- Holds the forward camera and rangefinder of a small quadcopter and fills the front of its canopy.
- Datum: x = 0 mid-plane; y plus to the tail; z = 0 floor. All in mm.
- The canopy's nose surrounds it ahead of y -73.5. Inside, at z 30, it is about 33 wide there and 24 at the front; at z 21, 21 and 14. Its front edge leans from (y -93.8, z 43) to (y -84.4, z 21).
- Frame floor: top z 35.4, with holes for 1.6 screws from below at (±13.4, -71). A circuit board lies above it at z 40.5.
- Camera: body 8.5 square, barrel 6.5 x 2.8, lens 4.2; it looks level along z 37.6.
- Rangefinder: sensor 2.5 wide, 4.9 high, 1.56 deep, on a board 10.4 x 7.6, centred at z 26.6. Nothing may enter its 27 degree cone.
- Both are fitted from behind. The nose bumps into walls.
- 10,000 a year.

Camera and sensor both look along y, so the part is moulded in ABS and drawn along that axis; every seat and window then comes straight from the tool. Only the two screw pilots lie across it, and each has a pin slide.

The outside follows the canopy's inner skin with a 0.1 mm gap, and the front face stands 0.7 mm back from the canopy's edge, so that a wall meets the canopy first. Walls are 1 mm.

A boss 3.8 mm deep takes the camera's barrel and leaves a 1 mm lip with a 4.4 mm hole before the lens. The rangefinder's wall lies further back, at y -82.4, with a 3.0 x 5.4 mm window; two seats hold the sensor's face 0.2 mm behind its front. The recess ahead is about 3.7 mm deep and 5.2 mm to each side, where the cone needs 1.25 + 3.7 x 0.24 = 2.1 mm.

Two lugs rest on the frame's floor. Camera and board are bonded in.

The part in CadQuery (millimetres):

```python
"""Nose carrier."""

import math
import cadquery as cq

DRAFT = 1
WALL, COVE = 1.2, 0.5
FLOOR = 35.4  # top of the frame's floor
KEEL = 21  # underside of the belly
PILOT = 1.3
BOSS = 3.6
CROWN = [(64, 54.3, 10.5, 15.2, 53.1, 0.8), (30, 55.6, 10.5, 15.3, 54.3, 0.9), (0, 55.2, 10.5, 15.3, 53.7, 0.95), (-28, 53.5, 10.4, 15.4, 52.2, 1),
         (-53, 50.6, 10, 14.9, 49.5, 0.74), (-75, 47.2, 8.8, 12.2, 46.5, 0.76), (-97, 43.3, 6.3, 7.4, 43, 0.5)]
NOSE_BROW, NOSE_CORNER, NOSE_CHIN, CHINE = (10.6, -93.6, 42.4), (13.6, -88.5, 30), (8.6, -84.5, KEEL), (24.3, -54.5, 42.6)
CHEEK_STEP = [(15.3, 0, 54), (24.1, -22, 43), (24.3, -22, 40.7)]
CHEEK_SIDE = [(24.1, -22, 43), CHINE, (24.4, -54.5, 40.7)]
NOSE_SIDE = [NOSE_BROW, NOSE_CORNER, CHINE]
JAW = [NOSE_CORNER, NOSE_CHIN, (15.4, -61.7, KEEL)]
NOSE_FACE = [(0, -93.8, 43), (10, -93.8, 43), (0, -84.4, KEEL)]
JAW_END = -73.5
NOSE_SCREW = (13.4, -71)
LENS_Z, LENS_D, LENS_BOSS_Y, LENS_BOSS_D, LENS_BOSS_H, LENS_WALL_Y = 37.6, 4.2, -90.3, 11, 9, -87.6
FUNNEL, LENS_GROOVE_D = [(4.5, KEEL - 1), (6.6, 38.5), (6.6, 48)], 14.4  # x, z of the recess in the nose; its round widening beside the lens
NOSE_SETBACK, SENSOR_WALL_Y, SENSOR_Z = 0.7, -82.4, 26.6
NOSE_COVES = [(15, -76, 42), (15.5, -76, 33), (9, -78, KEEL + 1.5)]  # a spot on each inside corner along the carrier
SENSOR = (2.5, 4.9, 1.56)  # VL53L1X
RANGE_BOARD = (10.4, 7.6, 1)
CAMERA = 8.5
BARREL_D = 6.5
BARREL_L = 2.8
CAMERA_SEAT_Y = LENS_BOSS_Y + 1 + BARREL_L
NOSE_RANGE_Y = SENSOR_WALL_Y + 0.2 + SENSOR[2]
FORWARD = cq.Vector(0, -1, 0)


def both(spots):
    """Each spot and its mirror image in x."""
    return [(side * x, *rest) for x, *rest in spots for side in (1, -1)]


def whole(half):
    """The closed outline of which half is the +x side."""
    return [*half, *[(-x, y) for x, y in reversed(half) if x]]


def inset(points, by):
    """An open line of points, moved to its right by a wall."""
    ways = [(cq.Vector(*b) - cq.Vector(*a)).normalized() for a, b in zip(points, points[1:])]
    normals = [cq.Vector(w.y, -w.x) for w in ways]
    moved = [cq.Vector(*p) + (m + n) * (by / (1 + m.dot(n))) for p, m, n in zip(points, [normals[0], *normals], [*normals, normals[-1]])]
    return [(p.x, p.y) for p in moved]


def shrunk(points, by):
    """A closed outline, moved inward by a wall."""
    turn = sum(a[0] * b[1] - a[1] * b[0] for a, b in zip(points, [*points[1:], points[0]]))
    return inset([points[-1], *points, points[0]], -by if turn > 0 else by)[1:-1]


def facet(points, inside, by=0.0):
    """The plane through three points, facing away from a point inside and sunk toward it by a wall."""
    a, b, c = [cq.Vector(*p) for p in points]
    normal = (b - a).cross(c - a).normalized()
    normal = normal * math.copysign(1, normal.dot(a - cq.Vector(*inside)))
    return cq.Plane(origin=a - normal * by, normal=normal)


def cut_back(part, plane):
    """The part without what lies in front of the plane."""
    return part.cut(cq.Workplane(plane).rect(400, 400).extrude(200))


def trim(part, facets, by=0.0, inside=(0, -50, 35), sides=(1, -1)):
    """Cuts the part back to these facets."""
    for points in facets:
        for side in sides:
            part = cut_back(part, facet([(side * x, y, z) for x, y, z in points], inside, by))
    return part


def stack(rows):
    """A solid with flat sides through rows of (outline in x and z, y)."""
    rings = [[(x, y, z) for x, z in points] for points, y in rows]
    sides = [[a[k - 1], a[k], b[k], b[k - 1]] for a, b in zip(rings, rings[1:]) for k in range(len(a))]
    faces = [cq.Face.makeFromWires(cq.Wire.makePolygon(corners, close=True)) for corners in (rings[0], *sides, rings[-1])]
    return cq.Workplane(obj=cq.Solid.makeSolid(cq.Shell.makeShell(faces)))


def fuselage(by):
    """Cheeks and nose as one solid, sunk by a wall."""
    sections = []
    for y, top, half, x, z, fall in CROWN:
        side = inset([(0, top), (half, top), (x, z), (27, z - fall * (27 - x))], by)[1:]
        points = whole([*side, (side[-1][0], 5)])
        sections.append(cq.Wire.makePolygon([(px, y, pz) for px, pz in points], close=True))
    crown = cq.Solid.makeLoft(sections)
    hull = cq.Workplane("XY").box(52, 102, 50, centered=False).translate((-26, -96, 10))
    return trim(hull, [CHEEK_STEP, CHEEK_SIDE, NOSE_SIDE, JAW], by).intersect(cq.Workplane(obj=crown))


def lens_boss(y, by=0.0):
    """The outline of the lens boss: a circle with flats above and below."""
    r, h = LENS_BOSS_D / 2 - by, LENS_BOSS_H / 2 - by
    x = math.sqrt(r**2 - h**2)
    return (
        cq.Workplane("XZ", origin=(0, y, LENS_Z))
        .moveTo(-x, -h)
        .lineTo(x, -h)
        .threePointArc((r, 0), (x, h))
        .lineTo(-x, h)
        .threePointArc((-r, 0), (-x, -h))
        .wire()
        .val()
    )


def funnel(by):
    """The recess for lens and rangefinder, grown by a wall."""
    shape, shelf = shrunk(whole(FUNNEL), -by), LENS_Z - CAMERA / 2 - 1
    groove = cq.Solid.makeCone(LENS_GROOVE_D / 2 + by, LENS_GROOVE_D / 2 + by + 0.2, 10, cq.Vector(0, LENS_WALL_Y + by, LENS_Z), FORWARD)
    behind = (
        cq.Workplane("YZ")
        .polyline([(LENS_WALL_Y + by, shelf - 0.1 + by), (LENS_WALL_Y + by, 50), (-70, 50), (-70, shelf - 0.4 + by)])
        .close()
        .extrude(12, both=True)
    )
    return stack([(shape, SENSOR_WALL_Y + by), (shrunk(shape, -0.25), -97)]).union(cq.Workplane(obj=groove)).cut(behind)


def bottom(by):
    return cq.Plane(origin=(0, JAW_END, KEEL + 0.4 + by), normal=(0, -0.03, -1))


def nearest(shapes, spot):
    """The shape that passes closest to a spot."""
    vertex = cq.Vertex.makeVertex(*spot)
    return min(shapes, key=lambda shape: shape.distance(vertex))


wall, (x, y) = 1, NOSE_SCREW

room = trim(fuselage(WALL + 0.1 + wall), [NOSE_FACE], NOSE_SETBACK + wall, sides=(1,))
room = cut_back(room, cq.Plane(origin=(0, -60, 35), normal=(0, 1, 0)))
room = cut_back(room, bottom(wall))
front = nearest(room.faces().vals(), (0, LENS_WALL_Y, SENSOR_Z + 6))
corners = [nearest(room.edges().vals(), spot) for spot in both(NOSE_COVES)]
room = room.newObject([*front.Edges(), *corners]).fillet(COVE)
room = room.cut(funnel(wall))

end = [(x - BOSS / 2, FLOOR), (x + BOSS / 2, FLOOR), (x + BOSS / 2, FLOOR + 4), (x - BOSS / 2, FLOOR + 4)]
lugs = (
    stack([(shrunk(end, 0.03), y + BOSS / 2), (shrunk(end, -0.2), -88)])
    .mirror("YZ", union=True)
    .intersect(fuselage(WALL + 0.6))
)

carrier = trim(fuselage(WALL + 0.1), [NOSE_FACE], NOSE_SETBACK, sides=(1,))
carrier = cut_back(carrier, cq.Plane(origin=(0, JAW_END, 35), normal=(0, 1, 0)))
carrier = cut_back(carrier, bottom(0))
carrier = carrier.cut(funnel(0)).cut(room)

boss_draft = (CAMERA_SEAT_Y - LENS_BOSS_Y) * math.tan(math.radians(DRAFT))
boss = cq.Solid.makeLoft([lens_boss(CAMERA_SEAT_Y), lens_boss(LENS_BOSS_Y, boss_draft)])
carrier = carrier.union(cq.Workplane(obj=boss)).union(lugs)

seat = cq.Vector(0, CAMERA_SEAT_Y, LENS_Z)
barrel = cq.Solid.makeCone(BARREL_D / 2 + 0.15, BARREL_D / 2 + 0.1, BARREL_L + 0.05, seat, FORWARD)
lens = cq.Solid.makeCylinder(LENS_D / 2 + 0.1, 6, seat, FORWARD)
carrier = carrier.cut(cq.Workplane(obj=barrel)).cut(cq.Workplane(obj=lens))

window = (
    cq.Workplane("XZ", origin=(0, SENSOR_WALL_Y - 0.5, SENSOR_Z))
    .rect(SENSOR[0] + 0.5, SENSOR[1] + 0.5)
    .extrude(-2)
    .edges("|Y")
    .fillet(0.3)
)
carrier = carrier.cut(window)

# seats of the range board
seats = (
    cq.Workplane("XZ", origin=(0, SENSOR_WALL_Y + wall, SENSOR_Z))
    .pushPoints(both([(RANGE_BOARD[0] / 2 - 0.6, 0)]))
    .rect(1, RANGE_BOARD[1] - 2)
    .extrude(SENSOR_WALL_Y + wall - NOSE_RANGE_Y)
)
carrier = carrier.union(seats)

# pilot holes for the body screws, with a lead-in at the floor
r = PILOT / 2
pin = (
    cq.Workplane("XZ")
    .polyline([(0, FLOOR), (r + 0.2, FLOOR), (r, FLOOR + 0.3), (r, FLOOR + 4), (0, FLOOR + 4)])
    .close()
    .revolve(360, (0, 0, 0), (0, 1, 0))
)
for spot in both([NOSE_SCREW]):
    carrier = carrier.cut(pin.translate((*spot, 0)))

result = carrier
```
